Between a 200 W servo and the strain-wave reducer of a robot's elbow goes this piece, and it has to centre one on the other. The motor's face must stand 21 mm above the reducer's flange, or the wave generator misses the teeth. The motor has a 50 mm pilot, 3 mm high, and four M5 screws on a 70 mm circle, from 45 degrees. The reducer's flange is 79 mm across, with a 48 mm spigot 2 mm high and an O-ring groove up to 57.6 mm diameter. Eight M4 x 30 screws on a 71 mm circle, the first at 13 degrees, come down through this piece and the 8 mm flange and need about 8 mm of thread below. That thread is in the forearm's plate, where the flange lies in a 79.5 mm recess and stands 2 mm proud. The wave generator is 41.9 mm across and should come out with the motor. A cover leaves 92 mm of diameter. The elbow gives 34 N m at peak; 150 a year.

Two round fits on one axis call for a turned part: 6061 bar, two chuckings, then the bolt circles on the mill.

The body is 21 mm high, as the wave generator demands. The upper seat is 50.03 mm and 3.5 mm deep, the lower one 48.03 mm and 3 mm deep, so both units seat on their faces. Between them a 44 mm bore lets the wave generator pass, and the motor comes off with the reducer left in place.

The M4 heads must not touch the motor, so they sink into 8 mm counterbores, 7 mm deep. These reach out to a radius of 39.5 mm, exactly the reducer's edge. The body is therefore 82 mm across, which keeps 1.5 mm of wall outside them. Its rim overhangs the plate's recess, 2 mm clear of the plate. The same 1.5 mm remains between a counterbore and the nearest M5 thread.

At 34 N m the eight screws share 34 / 0.0355 = 960 N, which friction between the clamped faces carries easily.

CAD program (OpenSCAD, mm):

```openscad
// Elbow adapter. Its bore passes the wave generator, so the motor comes off with the reducer left in place.

$fn = 96;
eps = 0.01;

SEAT = 0.03;
LEAD_IN = 0.5;
MOTOR_FLANGE = 6.5;
MOTOR_PILOT = 50;
MOTOR_PCD = 70;
PILOT_DEPTH = 3.5;

// A strain-wave unit, size 17. Its datum is the flange's face on the output side.
flange_t = 8;
pcd = 71;
hub_h = 29;
spigot_d = 48;
spigot_h = 2;
cup_d = 44;

MOTOR_OVER_OUTPUT = 58;  // the adapters' heights bring each wave generator, bottomed on its shaft, level with the teeth
motor_z = MOTOR_OVER_OUTPUT - hub_h;
adapter_h = motor_z - flange_t;
ELBOW_ADAPTER_D = 82;

// Motor screws, M5x14
motor_screw_d = 5;
motor_screw_pitch = 0.8;
motor_screw_length = 14;
motor_screw_depth = ceil(2 * (motor_screw_length - MOTOR_FLANGE + 1.5 * motor_screw_pitch)) / 2;

// Adapter screws, M4x30
adapter_screw_hole = 4.5;
adapter_screw_counterbore = 8;
adapter_screw_grip = 22;  // the clamped length, through the reducer's flange and the adapter


module ring(count, pcd, z, start = 0) {
    for (k = [0 : count - 1])
        rotate([0, 0, start + 360 * k / count])
            translate([pcd / 2, 0, z])
                children();
}

// An adapter's bore, from the motor's face down. That face is set with sealing compound.
function motor_seat(top, bore) =
    let (pilot = (MOTOR_PILOT + SEAT) / 2)
    [[pilot + LEAD_IN, top], [pilot, top - LEAD_IN], [pilot, top - PILOT_DEPTH], [bore / 2, top - PILOT_DEPTH]];

// An adapter's bore, from its shoulder down to the reducer's face.
function reducer_seat(bore) =
    let (spigot = (spigot_d + SEAT) / 2)
    [[bore / 2, spigot_h + 1], [spigot, spigot_h + 1], [spigot, LEAD_IN], [spigot + LEAD_IN, 0]];

module adapter_body(d, bore) {
    r = d / 2;
    top = adapter_h;
    c = LEAD_IN;
    rotate_extrude($fn = 192)
        polygon(concat(
            [[r - c, 0], [r, c], [r, top - c], [r - c, top]],
            motor_seat(top, bore),
            reducer_seat(bore)
        ));
}

// A threaded hole with its tap drill running on below, down from the joint face.
module tap(d, pitch, depth) {
    translate([0, 0, -depth])
        cylinder(d = d, h = depth + eps);
    translate([0, 0, -depth - 2 * pitch])
        cylinder(d = d - pitch, h = depth + 2 * pitch + eps);
}

// A clearance hole up from the joint face, with a counterbore for the head.
module clear(hole, counterbore, grip, sunk) {
    cylinder(d = hole, h = grip + eps);
    translate([0, 0, grip])
        cylinder(d = counterbore, h = sunk);
}


difference() {
    adapter_body(ELBOW_ADAPTER_D, cup_d);
    ring(4, MOTOR_PCD, adapter_h, 45)
        tap(motor_screw_d, motor_screw_pitch, motor_screw_depth);
    ring(8, pcd, -flange_t, 13)
        clear(adapter_screw_hole, adapter_screw_counterbore, adapter_screw_grip, adapter_h);
}
```
